One shaft carries a servo motor's rotor, brake hub and encoder. Stations are mm behind the mounting face.

- Output end: plain, 14 h6, from -30 to the pilot's face at -3. Load 245 N across at -25, 74 N along both ways, 2.23 N m.
- Front bearing, bore 15: -0.5 to 10.5. A retaining collar, bore 14.97, fills -3 to -0.5.
- Rotor core and balance rings, bore 16: 13.9 to 47.6.
- Brake parts that do not turn, bore 16.6: 57 to 79.95.
- Brake hub, bore 14.5: 80.65 to 86.05; it passes on 1.3 N m.
- Rear bearing, bore 12: 86.6 to 94.6.
- Encoder hub, bore 8, from 96; it is clamped over the shaft's end at 100.5 by an M3 screw that enters 5.5.
- Top speed 6,000 rpm. Yearly need: 50,000.

Everything is fitted from one end or the other, so the diameters fall both ways from a single 19 mm shoulder between 10.5 and 13.9. The front bearing comes up to it from the tip, the rotor from the tail.

Bending is worst in the front bearing: 245 N × 30 mm / 331 mm³ = 22 MPa on 15 mm. C45 carries that without hardening. The shaft is turned from bar against a centre and ground on every seat, since rotor, bearings and encoder must share one axis. Both centre holes are therefore 60° cones, 4 mm wide at the face. In a 90° cone that runs to a point, a 60° centre would bottom with 0.85 mm of room round it at the face, and not locate the shaft. The tip's has a 2 mm pilot hole, 4 mm deep from the face, since the centre's point reaches 3.5 mm. At the tail the tapping hole makes that room, and the cone leaves the encoder's screw 4.6 mm of thread.

The rotor seat is 16.035 and the hub seat 14.535, both press fits, with a short cone to lead each part on. Between them the shaft drops to 15.8, which lets the rotor parts slide on freely and clears the brake by 0.4 a side. The tail stub is 7.99, a sliding fit for the encoder hub, with M3 thread in its end, down to 7 mm from the face.

CAD program (build123d, mm):

```python
"""Shaft."""

from build123d import *

HOUSING_AT = 57
LEAD_IN = 0.3  # chamfer on the edges of the larger steps
M2, M2_5, M3 = 2, 2.5, 3
PITCH = {M2: 0.4, M2_5: 0.45, M3: 0.5}
PILOT_H = 3
FRONT_BEARING = (15, 35, 11)  # 6202
FRONT_BEARING_AT = -0.5
CIRCLIP_AT = FRONT_BEARING_AT + FRONT_BEARING[2]
SHIELD_AT = 96
REAR_BEARING = (12, 28, 8)  # 6001
WAVE_H = 1.4
REAR_BEARING_AT = SHIELD_AT - WAVE_H - REAR_BEARING[2]
ROTOR_AT, ROTOR_L = 18.5, 24.5
CORE_BORE = 16
PRESS_FIT = 0.035
BALANCE_T = 4.6
SHAFT_D, SHAFT_END, SHOULDER_D, SHAFT_FIT = 14, 30, 19, 0.005
BEARING_FIT = 0.001
HUB_BORE, STUB_D, STUB_FIT, STUB_AT, SHAFT_TAIL = 14.5, 8, 0.01, 95, 100.5
TAIL_THREAD, TAIL_DRILL, CENTRE_HOLE = 7, 8.5, 4
CENTRE_PILOT, CENTRE_PILOT_L = 2, 4  # at the tip, deep enough from the face to clear the centre's point
COIL_BODY_L = 20
BRAKE_GAP = 0.15
ARMATURE_T = 2.8
POLES_AT = HOUSING_AT + COIL_BODY_L
ARMATURE_AT = POLES_AT + BRAKE_GAP
DISC_AT = ARMATURE_AT + ARMATURE_T
HUB_AT = DISC_AT + 0.7


def section(points):
    """A half section through the axis, to revolve."""
    with BuildSketch(Plane.XZ) as half:
        with BuildLine():
            Polyline(*points, close=True)
        make_face()
    return half.sketch


def blind_hole(thread, thread_depth, drill_depth):
    """The half section of a blind tapped hole that goes down from z = 0."""
    core = (thread - PITCH[thread]) / 2
    return section([(0, 0), (thread / 2, 0), (thread / 2, -thread_depth), (core, -thread_depth), (core, -drill_depth), (0, -drill_depth - 0.6 * core)])


def tapped(thread, thread_depth, drill_depth):
    with BuildPart() as hole:
        revolve(blind_hole(thread, thread_depth, drill_depth), Axis.Z)
    return hole.part


def shaft_steps():
    """Diameter and end station of each step, from the tip."""
    return [(SHAFT_D - SHAFT_FIT, -PILOT_H), (FRONT_BEARING[0] + BEARING_FIT, CIRCLIP_AT), (SHOULDER_D, ROTOR_AT - BALANCE_T), (CORE_BORE + PRESS_FIT, ROTOR_AT + ROTOR_L + BALANCE_T + 0.5), (CORE_BORE - 0.2, HUB_AT),
            (HUB_BORE + PRESS_FIT, REAR_BEARING_AT), (REAR_BEARING[0] + BEARING_FIT, STUB_AT), (STUB_D - STUB_FIT, SHAFT_TAIL)]


def shaft_profile():
    steps = shaft_steps()
    points = [(steps[0][0] / 2 - 0.5, -SHAFT_END), (steps[0][0] / 2, 0.5 - SHAFT_END)]
    for (d, z), (after, _) in zip(steps, steps[1:] + [(0, 0)]):
        drop = (d - after) / 2
        if drop < -1:
            points += [(d / 2, z), (after / 2 - LEAD_IN, z), (after / 2, z + LEAD_IN)]
        elif drop < 0:  # a cone leads the front bearing and its collar on
            points += [(d / 2, z), (after / 2, z + 0.5)]
        elif drop < LEAD_IN:
            points += [(d / 2, z - 0.5), (after / 2, z)]
        elif drop < 1:
            points += [(d / 2, z), (after / 2, z)]
        else:
            points += [(d / 2, z - LEAD_IN), (d / 2 - LEAD_IN, z), (after / 2, z)]
    return points[:-1]


def centre_depth(d):
    """How far below the face a 60 degree centre hole has narrowed to this diameter."""
    return (CENTRE_HOLE - d) / 2 * 3**0.5


with BuildPart() as shaft:
    revolve(section([(0, CENTRE_PILOT_L + 0.3 * CENTRE_PILOT - SHAFT_END), (CENTRE_PILOT / 2, CENTRE_PILOT_L - SHAFT_END), (CENTRE_PILOT / 2, centre_depth(CENTRE_PILOT) - SHAFT_END), (CENTRE_HOLE / 2, -SHAFT_END),
                     *shaft_profile(), (CENTRE_HOLE / 2, SHAFT_TAIL), (0, SHAFT_TAIL - centre_depth(0))]), Axis.Z)
    with Locations((0, 0, SHAFT_TAIL)):
        add(tapped(M3, TAIL_THREAD, TAIL_DRILL), mode=Mode.SUBTRACT)

result = shaft.part
```
